A hardened metering screw in a grease dispenser needs a bore to run in. That bore will wear, so it should be a separate, replaceable piece that also steadies the screw's free end.

Datum: the lower end face of the pump's boss, up positive.
- Boss bore Ø15, aluminium, open upward. Paste enters it from the side through a Ø10 hole centred at +30.5.
- A screwed-on outlet surrounds the space below: bore Ø21, flat floor at −11 with a Ø9 hole in it. Tightening the outlet closes it onto whatever lies between floor and boss.
- Screw: Ø9.9, 300 rpm, coned tip ending at −11, Ø6.1 at the end and full diameter from −9.1 up. When the outlet comes off, the screw must stay up until this piece is withdrawn.
- Pressure up to 10 bar; 5 to 40 °C.
- Replaceable by hand. 250 a year for new units, plus spares.

The liner should wear before the screw does and run on whatever paste is there. Acetal slides well on hard steel, here at 0.16 m/s. It is turned and bored in one holding, so bore and outside are concentric, then parted and faced.

The tube is Ø14.96 × 26 and pushes into the Ø15 bore by hand. At 40 °C it grows about 0.026 mm more than the aluminium, which leaves 0.014 mm of play, so both diameters need close tolerances. It reaches 0.5 mm past the lower edge of the inlet, which gives the screw a long bore and hardly narrows the paste's way.

A Ø20.8 head, 11 long, fills the gap between boss and outlet floor, so tightening the outlet clamps the liner and stops it turning.

The Ø10 bore leaves the screw 0.05 mm a side. At the bottom a lip 1.2 mm thick narrows it to Ø9 and catches the screw's cone after about 0.25 mm of drop. A 1 mm bevel at the top leads paste and screw in.

The lip keeps the screw up only while the liner itself stays. With the outlet off, nothing clamps it, and with 0.04 mm of play a plain tube can slide out and let the screw follow. So the tube has a groove 2 wide, Ø12.6 at its floor and centred at +10, for a 12 × 1.5 O-ring. Squeezed to 1.2 mm in the Ø15 bore, the ring carries liner and screw, about 30 g together, provided that the feed is taken off the paste before the outlet is unscrewed.

The part in build123d (millimetres):

```python
"""Liner."""

from build123d import *

LEAD_IN = 0.5
BODY_H = 44.5
GALLERY_D = 15
BOSS_END = 61.5
OUTLET_GAP = 0.5
OUTLET_BORE = 21
OUTLET_FLOOR = 27.5
OUTLET_WAY = 9
LINER_D, LINER_L, LINER_BORE = GALLERY_D - 0.04, 26, 10
LINER_HEAD_D, LINER_HEAD_H = OUTLET_BORE - 0.2, BODY_H + OUTLET_GAP + OUTLET_FLOOR - BOSS_END
LINER_LIP_H = 1.2  # catches the screw's cone
LINER_GROOVE_D, LINER_GROOVE_W, LINER_GROOVE_Z = 12.6, 2, 10  # its 12 x 1.5 O-ring holds the liner up while the outlet is off


def half_section(points):
    """A sketch in the XZ plane from (radius, z) corners, to be revolved about Z."""
    with BuildSketch(Plane.XZ) as section:
        Polygon(*points, align=None)
    return section.sketch


def liner_outside():
    """(radius, z) from the inlet end down."""
    tube, head, groove = LINER_D / 2, LINER_HEAD_D / 2, LINER_GROOVE_D / 2
    low, high = LINER_GROOVE_Z - LINER_GROOVE_W / 2, LINER_GROOVE_Z + LINER_GROOVE_W / 2
    return [(tube - LEAD_IN, LINER_L), (tube, LINER_L - LEAD_IN), (tube, high), (groove, high), (groove, low), (tube, low), (tube, 0), (head, 0), (head, LEAD_IN - LINER_HEAD_H), (head - LEAD_IN, -LINER_HEAD_H)]


def liner_bore():
    """(radius, z) from the inlet end down."""
    bore, lip = LINER_BORE / 2, LINER_LIP_H - LINER_HEAD_H
    return [(bore + 1, LINER_L), (bore, LINER_L - 1), (bore, lip), (OUTLET_WAY / 2, lip), (OUTLET_WAY / 2, -LINER_HEAD_H)]


with BuildPart() as liner:
    revolve(half_section(liner_outside() + liner_bore()[::-1]), Axis.Z)

result = liner.part
```
